This plate closes the top of a six-armed drone's centre frame. All positions are from the craft's centre. Six arm brackets, 46 mm wide and 60° apart from +x, each take four M4 screws, 155 and 171 mm out and 17 mm to either side. Beyond them, a wall that stands higher than the plate begins at 181 mm. Six M4 spacers stand at 118 mm radius, midway between the arms. On top sit four rubber balls with 8 mm necks at (±56, ±32), and two M4 posts at 96 and 140 mm on the 30° line. Two grommets need 25 mm holes at (0, ±94), and a signal lead drops through on each arm's line, 110 mm out. At peak thrust each arm pushes inward with 1.25 kN. It must be light. We need 40 a year, used under a rain cover.

The plate mostly carries push in its own plane, so a flat sheet is enough. I cut it by laser from 1.9 mm 6061-T6, which needs no tooling for 40 pieces.

The outline is a hexagon, 304 mm over its flats, with a 50 mm wide tab at each arm. The tabs end at 180.5 mm, half a millimetre short of the brackets' walls. Across two screw holes a tab keeps (50 − 9) × 1.9 = 78 mm², so 1.25 kN makes 16 MPa.

That leaves room to save weight. Six teardrop windows lie on the arms' lines, from 48 to 142 mm out, and the signal leads drop through them. The ribs between them are 34 mm wide at their narrowest, and carry the spacers, balls, posts and grommets. A 60 mm hole lightens the middle and leaves 18 mm to each window.

CAD program (FreeCAD, mm):

```python
"""Upper plate."""

import math

import FreeCAD as App
import Part
from FreeCAD import Vector


def sind(angle):
    return math.sin(math.radians(angle))


def cosd(angle):
    return math.cos(math.radians(angle))


def polar(r, angle):
    return r * cosd(angle), r * sind(angle)


def turned_by(x, y, angle):
    return x * cosd(angle) - y * sind(angle), x * sind(angle) + y * cosd(angle)


CLEAR = {3: 3.4, 4: 4.5, 5: 5.5}  # clearance holes by thread
UPPER_T = 1.9
ARM_ANGLES = range(0, 360, 60)
FLAT_ANGLES = range(30, 360, 60)
STOP_X = 188  # the wall that an open arm bears on
UPPER_APOTHEM = 152
WINDOW_IN, WINDOW_OUT = (62, 14), (112, 30)  # teardrop windows: centre and radius of each end
SPACER_R = 118
FEED_HOLE = 25
RISER_Y = 94  # grommets for the avionics leads
LIGHTEN_D = 60
BRACKET_W = 46
BRACKET_WALL = 7
BRACKET_SCREWS = [(x, y) for x in (155, 171) for y in (-17, 17)]
DAMPER_SPOTS = [(x, y) for x in (-56, 56) for y in (-32, 32)]
DAMPER_NECK = 8
MAST_ANGLE = 30
MAST_PITCH = 44
MASTS = [polar(SPACER_R + s * MAST_PITCH / 2, MAST_ANGLE) for s in (-1, 1)]


def mirrored(*corners):
    """The corners, and then their images across the first axis."""
    return [*corners, *[(x, -y) for x, y in corners[::-1]]]


def teardrops():
    (x0, r0), (x1, r1) = WINDOW_IN, WINDOW_OUT
    flank = 90 + math.degrees(math.asin((r1 - r0) / (x1 - x0)))
    a, b, c, d = [
        Vector(x, y, 0)
        for x, y in mirrored((x0 + r0 * cosd(flank), r0 * sind(flank)), (x1 + r1 * cosd(flank), r1 * sind(flank)))
    ]
    outline = Part.Wire([
        Part.LineSegment(a, b).toShape(),
        Part.Arc(b, Vector(x1 + r1, 0, 0), c).toShape(),
        Part.LineSegment(c, d).toShape(),
        Part.Arc(d, Vector(x0 - r0, 0, 0), a).toShape(),
    ])
    drop = Part.Face(outline).extrude(Vector(0, 0, UPPER_T))
    return [drop.rotated(Vector(0, 0, 0), Vector(0, 0, 1), angle) for angle in ARM_ANGLES]


def frame_holes():
    """Places of the screws of the arm brackets and of the spacers."""
    return [*(turned_by(x, y, a) for a in ARM_ANGLES for x, y in BRACKET_SCREWS), *(polar(SPACER_R, a) for a in FLAT_ANGLES)]


def holes(diameter, spots):
    return [Part.makeCylinder(diameter / 2, UPPER_T, Vector(x, y, 0)) for x, y in spots]


WALL_BACK = STOP_X - BRACKET_WALL

tip = WALL_BACK - 0.5
half_w = (BRACKET_W + 4) / 2
root = (UPPER_APOTHEM - half_w * sind(30)) / cosd(30)  # where the side of an arm pad meets the hexagon

corners = [
    Vector(*turned_by(x, y, a), 0)
    for a in ARM_ANGLES
    for x, y in mirrored((root, -half_w), (tip, -half_w))
]
plate = Part.Face(Part.makePolygon(corners + corners[:1])).extrude(Vector(0, 0, UPPER_T))
plate = plate.makeFillet(5, [e for e in plate.Edges if e.BoundBox.ZLength > UPPER_T / 2])

plate = plate.cut([
    *teardrops(),
    *holes(LIGHTEN_D, [(0, 0)]),
    *holes(FEED_HOLE, [(0, RISER_Y), (0, -RISER_Y)]),
    *holes(CLEAR[4], [*frame_holes(), *MASTS]),
    *holes(DAMPER_NECK, DAMPER_SPOTS),
])

result = plate
Part.show(result)
```
